A robot's wrist swings in the forearm's fork on two taper roller bearings. The shaft enters from one side; this piece closes the joint from the other.

- Datum: middle of the fork, distances along the pivot axis.
- Inner bearing ring, bore 25 mm, ends at 21 mm; the piece must press on it.
- The shaft's 24.98 mm journal ends at 44.5 mm and has an M10 thread in its end.
- A rubber lip seal for a 30 mm shaft runs between 24.5 and 31.5 mm.
- Fork cheek: 34 to 54 mm, bore 30 mm; four M5 threads on a 48 mm circle in its outer face, which is flat to 73 mm across.
- It alone fixes the wrist sideways.
- Radial load in the cheek about 3.5 kN; clamping force 20 kN.
- Hosed down; 300 a year.

One turned piece of C45 can do all four jobs: press the ring, carry the shaft, give the seal its track and fix the wrist sideways.

The barrel is 29.98 mm outside and runs from 21 to 54 mm, so cheek and seal share one turned surface. In the cheek 3.5 kN on 30 x 20 mm is only 6 N/mm². The 25 mm bore slides over the journal and leaves a 2.5 mm wall. Allowing for the ring's 0.6 mm corner, its end face meets the ring on about 120 mm², so 20 kN presses with 166 N/mm².

The bore stops at 45 mm, half a millimetre past the shaft's end. The M10 screw therefore clamps the bearings, and the floor never touches the shaft. Its head sinks 8 mm into the 15 mm floor.

A flange 60 mm across and 6 mm thick sits on the cheek, with four 5.5 mm holes. That face sets the wrist's sideways place.

The part in build123d (millimetres):

```python
"""Wrist sleeve."""

import math
from collections import namedtuple
from build123d import *

FOREARM = 770
LEAD = 0.5  # lead-in of bores and spigots
FIT = 0.02


def polar(radius, angle, centre=(0, 0)):
    return centre[0] + radius * math.cos(math.radians(angle)), centre[1] + radius * math.sin(math.radians(angle))


def circle_of(count, diameter, start=0, centre=(0, 0)):
    return [polar(diameter / 2, start + 360 * k / count, centre) for k in range(count)]


def up(z):
    return Plane.XY.offset(z)


def outline(points):
    """A face within the points (x, y) or (x, y, corner radius)."""
    if isinstance(points, Face):
        return points
    with BuildSketch() as sketch:
        Polygon(*[p[:2] for p in points], align=None)
        for p in points:
            if len(p) > 2 and p[2]:
                fillet(sketch.vertices().sort_by_distance((*p[:2], 0))[0], p[2])
    face = sketch.sketch.face()
    return face if face.normal_at().Z > 0 else -face


def turned(profile, at=Plane.XY):
    """A body of revolution about the Z of a plane, from its half section (r, z) or (r, z, corner radius)."""
    with BuildPart() as body:
        revolve(Plane.XZ * outline(profile), Axis.Z)
    return at * body.part.solid()


def turn_points(points, angle, centre=(0, 0)):
    c, s = polar(1, angle)
    return [(centre[0] + p[0] * c - p[1] * s, centre[1] + p[0] * s + p[1] * c, *p[2:]) for p in points]


PITCH = {3: 0.5, 4: 0.7, 5: 0.8, 6: 1, 8: 1.25, 10: 1.5}
POINT, HSS_POINT = (math.tan(math.radians(90 - angle / 2)) for angle in (140, 118))  # of the drills
Holes = namedtuple("Holes", "face points d depth kind through pitch sink point", defaults=("plain", True, 0, None, POINT))


def plain(face, points, d, depth, sink=None):
    """Clearance holes right through; sink: diameter and depth of a counterbore."""
    return Holes(face, points, d, depth, sink=sink)


def tapped(face, points, d, depth, through=False, pitch=0, sink=None):
    return Holes(face, points, d, depth, "tapped", through, pitch or PITCH[d], sink)


def pilot_hole(holes):
    """Diameter and full depth of the drill that comes first."""
    if holes.kind == "tapped":
        return round(holes.d - holes.pitch + 0.001, 1), holes.depth + 3 * holes.pitch
    return (round(holes.d) - 0.25, holes.depth + 1.5) if holes.kind == "reamed" else (holes.d, holes.depth)


def drill(*sets):
    """Cuts these sets of holes out of the part in hand."""
    cutters = []
    for holes in sets:
        r, (first, deep) = holes.d / 2, pilot_hole(holes)
        mouth = [(0, 1), (holes.sink[0] / 2, 1), (holes.sink[0] / 2, -holes.sink[1]), (r, -holes.sink[1])] if holes.sink else [(0, 1), (r, 1)]
        if holes.through:
            floor = [(r, -holes.depth - 1), (0, -holes.depth - 1)]
        else:
            floor = [(r, -holes.depth), (first / 2, -holes.depth), (first / 2, -deep), (0, -deep - holes.point * first / 2)]
        cutter = turned(mouth + floor)
        cutters += [holes.face * Pos(*p) * cutter for p in holes.points]
    add(cutters, mode=Mode.SUBTRACT)


NOSE = (FOREARM, 0)
NOSE_FAR = 54
PIVOT_D = 30
SLEEVE_THREADS = tapped(up(NOSE_FAR), circle_of(4, 48, 45, NOSE), 5, 12)
TAPER_D = 25
TAPER_T = 15
HUB_SHOULDER = 6
RING_BACKS = HUB_SHOULDER + TAPER_T  # from a hub's middle to the backs of its inner rings
SLEEVE_FLOOR, SLEEVE_TOP, SLEEVE_D = 45, NOSE_FAR + 6, 60
PIVOT_R = (PIVOT_D - FIT) / 2
SLEEVE_SECTION = [(5.5, SLEEVE_FLOOR), (TAPER_D / 2, SLEEVE_FLOOR), (TAPER_D / 2, RING_BACKS + 0.3), (TAPER_D / 2 + 0.3, RING_BACKS), (PIVOT_R - LEAD, RING_BACKS), (PIVOT_R, RING_BACKS + LEAD), (PIVOT_R, NOSE_FAR),
                  (SLEEVE_D / 2, NOSE_FAR), (SLEEVE_D / 2, SLEEVE_TOP - LEAD), (SLEEVE_D / 2 - LEAD, SLEEVE_TOP), (5.5, SLEEVE_TOP)]
SLEEVE_HOLES = plain(up(SLEEVE_TOP), turn_points(SLEEVE_THREADS.points, 0, (-FOREARM, 0)), 5.5, SLEEVE_TOP - NOSE_FAR)
SLEEVE_SINK = plain(up(SLEEVE_TOP), [(0, 0)], 11, SLEEVE_TOP - SLEEVE_FLOOR, (18, 8))

with BuildPart() as sleeve:
    add(turned(SLEEVE_SECTION))
    drill(SLEEVE_HOLES, SLEEVE_SINK)

result = sleeve.part
```
